A hypodermic needle needs a base that pushes onto any Luer slip syringe and holds the steel tube. Heights are taken from the base's open mouth.

- Syringe nozzle: ISO 80369-7 slip cone, 6% taper on the diameter, 3.925 to 3.990 mm at its tip. It must wedge 4.7 to 7.0 mm in, go on with 35 N or less and hold against 25 N.
- Tube: 0.8 mm outside, 0.5 mm bore, on the axis, with 50.8 mm standing free. It must stay straight and bear a pull of 44 N. Nothing used to hold it may reach the liquid.
- Transport cap: grips on a diameter of about 4.8 mm, between 10 and 17 mm up.
- 3 bar inside, watery liquids, 5 to 40 °C, sterilised once by gas or radiation.
- Colour: the green of ISO 6009 for 21G.
- Quantity: 20 million a year.

Two joints set the inside. Below, a socket measures 4.29 mm at the mouth, apart from a 0.2 mm lead-in, and tapers 6% to a depth of 9.2 mm, so even a nozzle 7.0 mm in has 2.2 mm to spare. The wall round it is about 0.8 mm.

Above, the tube stands on a step with a 0.6 mm port. A bore 2 mm long and 0.78 mm wide grips it, holds it straight and shuts off the glue. That grip alone would give about 20 N, so a well of 1.4 to 1.55 mm above takes epoxy. Well and nose end offer 22 mm², or 2 MPa at 44 N. Epoxy needs plasma-treated polypropylene, so four ring grooves, 0.035 mm deep, also lock the plug. The bond is to be tested.

Green medical polypropylene is injection moulded. One core forms the socket without a seam, and a pin forms the well and strips from the shallow grooves. Four fins, 4.8 mm across at the foot, take the cap. An oval flange, 7.8 × 6.7 mm, surrounds the mouth.

The part in CadQuery (millimetres):

```python
"""Needle hub."""

import cadquery as cq

LUER_TAPER = 0.06  # on the diameter
LUER_MOUTH_D = 4.29
HUB_L, HUB_D, HUB_TOP_D = 18.0, 5.9, 5.4
RING_Z, RING_PITCH, RING_COUNT, RING_STEP = 8.7, 0.65, 3, 0.07
NOSE_Z, NOSE_D, NOSE_END_D = 12.6, 2.9, 2.7
LUG_L, LUG_W, LUG_T, LUG_R = 7.78, 6.7, 0.9, 0.3
FIN_SPAN, FIN_T, FIN_Z, FIN_DRAFT = 4.8, 0.65, 17.0, 0.5
SOCKET_L, SOCKET_LEAD, CHAMBER_TOP_D = 9.2, 0.2, 1.2
SEAT_Z, SEAT_T, PORT_D = 12.0, 0.4, 0.6  # the step on which the cannula stands
GUIDE_L, GUIDE_D = 2.0, 0.78  # this bore, 0.02 tight, holds the cannula straight and shuts the adhesive off from the liquid
FUNNEL_L, WELL_D, WELL_MOUTH_D, WELL_LEAD = 0.7, 1.4, 1.55, 0.2  # leads the cannula in and takes the adhesive
KEY_COUNT, KEY_H, KEY_RAMP = 4, 0.035, 0.15  # ring grooves that lock the cured adhesive; they strip at under 5% of stretch


def revolved(points):
    """An outline of (radius, z), revolved about Z."""
    return cq.Workplane("XZ").polyline(points).close().revolve(360, (0, 0, 0), (0, 1, 0))


def hub_socket():
    """Luer female socket and the chamber above it, up to the cannula's seat."""
    mouth = LUER_MOUTH_D / 2
    socket = [(mouth - LUER_TAPER / 2 * z, z) for z in (SOCKET_LEAD, SOCKET_L)]
    port = [(CHAMBER_TOP_D / 2, SEAT_Z - SEAT_T), (PORT_D / 2, SEAT_Z - SEAT_T), (PORT_D / 2, SEAT_Z)]
    return revolved([(0, 0), (mouth + SOCKET_LEAD, 0), *socket, *port, (0, SEAT_Z)])


def well_outline():
    """The wall of the adhesive's well, from the cannula's bore up: funnel, ring grooves and lead-in."""
    floor, top = SEAT_Z + GUIDE_L + FUNNEL_L, HUB_L - WELL_LEAD
    wall = [(GUIDE_D / 2, SEAT_Z + GUIDE_L), (WELL_D / 2, floor)]
    for i in range(1, KEY_COUNT + 1):
        r, z = (WELL_D + (WELL_MOUTH_D - WELL_D) * i / KEY_COUNT) / 2, floor + (top - floor) * i / KEY_COUNT
        wall += [(r + KEY_H, z - KEY_RAMP), (r, z)]
    return [*wall, (WELL_MOUTH_D / 2 + WELL_LEAD, HUB_L)]


rings = [(HUB_TOP_D / 2 - (i + step) * RING_STEP, RING_Z + i * RING_PITCH) for i in range(RING_COUNT) for step in (0, 1)]

# oval flange, whose ends are the lugs
hub = cq.Workplane("XY").ellipse(LUG_L / 2, LUG_W / 2).extrude(LUG_T).faces("|Z").edges().fillet(LUG_R)

# body, rings and nose
hub = hub.union(
    revolved([(0, LUG_T), (HUB_D / 2, LUG_T), *rings, (NOSE_D / 2, NOSE_Z), (NOSE_END_D / 2, HUB_L), (0, HUB_L)])
)

# four fins
fin_foot = rings[-1][1]
for size in ((FIN_SPAN, FIN_T), (FIN_T, FIN_SPAN)):
    fin = cq.Workplane("XY", origin=(0, 0, fin_foot)).rect(*size).extrude(FIN_Z - fin_foot, taper=FIN_DRAFT)
    hub = hub.union(fin)

# socket from below; cannula bore and well from above
hub = hub.cut(hub_socket())
hub = hub.cut(revolved([(0, SEAT_Z), (GUIDE_D / 2, SEAT_Z), *well_outline(), (0, HUB_L)]))

result = hub
```
